An idler wheel in a robot's wrist drive needs a shaft that turns with it in two roller bearings.

Datum: one end face of the shaft.
- Bearings 15 × 35 × 11 mm, one at each end, 60 mm over their outer faces. Their inner rings are 21.4 mm across outside and are pressed on, k6.
- The wheel has a 20 mm bore and a hub 30 mm across. It is 15 mm long and starts 27 mm from the datum. It needs a firm stop on that side and a press fit of 0.04 mm.
- The wheel passes its load from one gear to the next, so the shaft carries no torque. At peak the teeth push it sideways with 2.2 kN, 35 mm from the datum, in either direction.
- Up to about 330 rpm, in oil.
- 1,000 a year.

With no torque to carry and no teeth of its own, the shaft needs no case hardening. I turn it from heat-treated 42CrMo4 bar and grind the seats.

It steps from a 15 mm journal through a 25 mm collar to the 20 mm wheel seat and the second journal. The collar runs from 12 to 27 mm and gives the hub a shoulder 2.5 mm high. The first bearing stops against a 19 mm step and the second against the end of the wheel seat. Both stay below the inner rings' 21.4 mm.

Bending peaks under the wheel: 2,200 × 29.5 × 19.5 / 49 = 25.8 N m. On a 20 mm diameter that is 33 MPa, so the bearings set the diameters and strength does not. The journals are ground to 15.012 mm and the wheel seat to 20.04 mm. The press alone holds the wheel, so there is no keyseat.

CAD program (FreeCAD, mm):

```python
"""J5 idler shaft."""

import FreeCAD as App
import Part
from FreeCAD import Vector

LEAD_IN = 0.5
PRESS = 0.04
TRAIN_PRESS = 0.012  # the top of k6, under the small inner rings of the J5 train
TRAIN_BEARING = (15, 35, 11)
TRAIN_WIDTH = 14
WHEEL_BORE = 20


def stepped(*steps):
    """A half section from (diameter, start, end). Every edge that stands out is chamfered."""
    diameters = [0] + [d for d, start, end in steps] + [0]
    profile = [(0, steps[0][1])]
    for before, (d, start, end), after in zip(diameters, steps, diameters[2:]):
        r = d / 2
        if d > before:
            profile += [(r - LEAD_IN, start), (r, start + LEAD_IN)]
        else:
            profile.append((r, start))
        if d > after:
            profile += [(r, end - LEAD_IN), (r - LEAD_IN, end)]
        else:
            profile.append((r, end))
    profile.append((0, steps[-1][2]))
    return profile


SHAFT_LENGTH, WHEEL_SEAT, TRAIN_JOURNAL = 60, WHEEL_BORE + PRESS, TRAIN_BEARING[0] + TRAIN_PRESS


def train_shaft(collar):
    levels = (0, TRAIN_BEARING[2], 12, 13 + TRAIN_WIDTH, SHAFT_LENGTH - TRAIN_BEARING[2], SHAFT_LENGTH)
    return stepped(*zip((TRAIN_JOURNAL, 19, collar, WHEEL_SEAT, TRAIN_JOURNAL), levels, levels[1:]))


IDLER_COLLAR = 25
profile = train_shaft(IDLER_COLLAR)

points = [Vector(r, 0, z) for r, z in profile]
section = Part.Face(Part.makePolygon(points + points[:1]))

result = section.revolve(Vector(0, 0, 0), Vector(0, 0, 1), 360)
Part.show(result)
```
